Please design the cross member that closes each end of a combat robot's frame. One design serves front and rear; we need 2 a year.

Datum: middle of the inner face, x along, y up, z outward. The frame is 230 wide and 35 deep.

- Side rails butt at z = 0, with M5 threads at x ±110, y 0 and ±11.5.
- Motor saddles, 12 thick, butt at z = 0: M5 at x ±56.5, y ±11.5.
- Inner rails, x 24 to 34 each side, end at z = 6.5: M5 at x ±29, y ±11.5.
- A 47 mm roller, centred at x = 0, y = 16.5, reaches z = 6 in motion.
- The wedge mount's back lies at z = 13: M5 screws at x ±42, y -6.5; 4 mm dowels at x ±42, y -13.
- M3 cover screws enter the top at x ±103.5 and ±62.5, z 3.25, and x ±42.5, z 9.75.

The mount brings 4.8 N m from an opponent's weight; blows come on top. Every gram counts.

The neighbours end at two depths, so the rail is stepped. It is 6.5 mm thick at the ends and stands out to 13 mm over the middle 124 mm, where the wedge mount bears. Inside, a recess 100 mm wide and 6.5 mm deep takes the inner rails and clears the roller by 0.5 mm.

I mill it from 6061: it is a flat piece with all its holes square to its faces, apart from the cover threads in the top edge. The step roots have a 2 mm radius, so no sharp corner starts a crack.

Mass comes out where nothing is screwed. Three pockets, all cut from the inside, each 28 mm high and 4.5 mm deep, leave 2 mm skins. A 9 mm blind hole behind each saddle removes a little more. The thin skins are the price: a direct hit can dent them. The mount's M5 threads and press-fitted dowels sit beside the middle pocket, in metal 6.5 mm thick.

The part in FreeCAD (millimetres):

```python
"""End rail. Front and rear rail: x along it, y up, z outward."""

import FreeCAD as App
import Part
from FreeCAD import Vector

SIDES = (1, -1)
PITCH = {3: 0.5, 4: 0.7, 5: 0.8, 6: 1.0, 8: 1.25}
CLEAR = {3: 3.4, 4: 4.5, 5: 5.5, 6: 6.6}
DOWEL_D = 4
DOWEL_PRESS = -0.02
AXLE_Z = 25.5  # height of the wheel axles, and of the middle of every rail
RAIL_H = 35
HALF_WIDTH = 115
SCREW_PITCH = 11.5  # between the screws in a rail's end
STEP_R = 2  # root of every milled step
POCKET_H, POCKET_R = 28, 4.5  # the pockets that bring the robot under its weight limit
PAN_TAP = 6.5  # depth of the M3 threads for the cover screws
END_T, END_WEB = 13, 6.5
END_NOSE, END_RECESS = 62, 50  # half widths of the raised middle outside, and of the recess inside
END_POCKETS = [(s * 83, 35) for s in SIDES] + [(0, 42)]  # middle, length
END_POCKET_DEPTH = 4.5
END_HOLLOW_D, END_HOLLOW = 9, 11  # behind each saddle
END_COVER_SCREWS = [(103.5, END_WEB / 2), (62.5, END_WEB / 2), (42.5, (END_WEB + END_T) / 2)]  # along the rail, and from its inner face
SIDE_T = 10
CORNER_X = HALF_WIDTH - SIDE_T / 2
INNER_X = 34  # outer face
INNER_T = 10
INNER_SCREW_X = INNER_X - INNER_T / 2
SADDLE_X = 56.5
MOUNT_SCREWS, MOUNT_SCREW_Z, MOUNT_DOWEL_Z = (-42, 42), 19, 12.5


def drill_depth(size, depth):
    """The tap drill goes two pitches past the thread."""
    return depth + 2 * PITCH[size]


def tap(holes, size, depth):
    """Blind threads; each hole is its mouth and its way into the metal."""
    cutters = []
    for mouth, way in holes:
        cutters.append(Part.makeCylinder(size / 2, depth, Vector(*mouth), Vector(*way)))
        cutters.append(Part.makeCylinder((size - PITCH[size]) / 2, drill_depth(size, depth), Vector(*mouth), Vector(*way)))
    return cutters


def pockets(z, rows, height, depth, radius=POCKET_R):
    cutters = []
    for x, long in rows:
        box = Part.makeBox(long, height, depth, Vector(x - long / 2, -height / 2, z))
        corners = [e for e in box.Edges if abs(e.CenterOfMass.z - z - depth / 2) < 1e-3]
        cutters.append(box.makeFillet(radius, corners))
    return cutters


def through(holes, radius):
    return [Part.makeCylinder(radius, END_T + 2, Vector(x, y, -1)) for x, y in holes]


CORNER_HOLES = [(s * CORNER_X, k * SCREW_PITCH) for s in SIDES for k in (1, 0, -1)]
INNER_HOLES, SADDLE_HOLES = ([(s * x, k * SCREW_PITCH) for s in SIDES for k in SIDES] for x in (INNER_SCREW_X, SADDLE_X))
MOUNT_HOLES, MOUNT_DOWELS = ([(x, z - AXLE_Z) for x in MOUNT_SCREWS] for z in (MOUNT_SCREW_Z, MOUNT_DOWEL_Z))
END_HOLLOWS = [(s * (END_NOSE + END_RECESS) / 2, 0) for s in SIDES]
END_COVER_TAPS = [((s * x, RAIL_H / 2, z), (0, -1, 0)) for s in SIDES for x, z in END_COVER_SCREWS]

plan = [
    (-HALF_WIDTH, 0),
    (-END_RECESS, 0),
    (-END_RECESS, END_WEB),
    (END_RECESS, END_WEB),
    (END_RECESS, 0),
    (HALF_WIDTH, 0),
    (HALF_WIDTH, END_WEB),
    (END_NOSE, END_WEB),
    (END_NOSE, END_T),
    (-END_NOSE, END_T),
    (-END_NOSE, END_WEB),
    (-HALF_WIDTH, END_WEB),
]
outline = Part.makePolygon([Vector(x, -RAIL_H / 2, z) for x, z in plan + plan[:1]])
rail = Part.Face(outline).extrude(Vector(0, RAIL_H, 0))
roots = [
    e for e in rail.Edges
    if e.BoundBox.YLength > RAIL_H - 1
    and abs(e.CenterOfMass.z - END_WEB) < 1e-3
    and abs(e.CenterOfMass.x) < END_NOSE + 1
]
rail = rail.makeFillet(STEP_R, roots)

cutters = pockets(0, END_POCKETS[:2], POCKET_H, END_POCKET_DEPTH)
cutters += pockets(END_WEB, END_POCKETS[2:], POCKET_H, END_POCKET_DEPTH)
cutters += through(CORNER_HOLES + INNER_HOLES + SADDLE_HOLES, CLEAR[5] / 2)
cutters += through(MOUNT_HOLES, 5 / 2)  # M5 for the wedge mount, at either end of the robot
cutters += through(MOUNT_DOWELS, (DOWEL_D + DOWEL_PRESS) / 2)
cutters += [Part.makeCylinder(END_HOLLOW_D / 2, END_HOLLOW, Vector(x, y, 0)) for x, y in END_HOLLOWS]
cutters += tap(END_COVER_TAPS, 3, PAN_TAP)

result = rail.cut(cutters).removeSplitter()
Part.show(result)
```
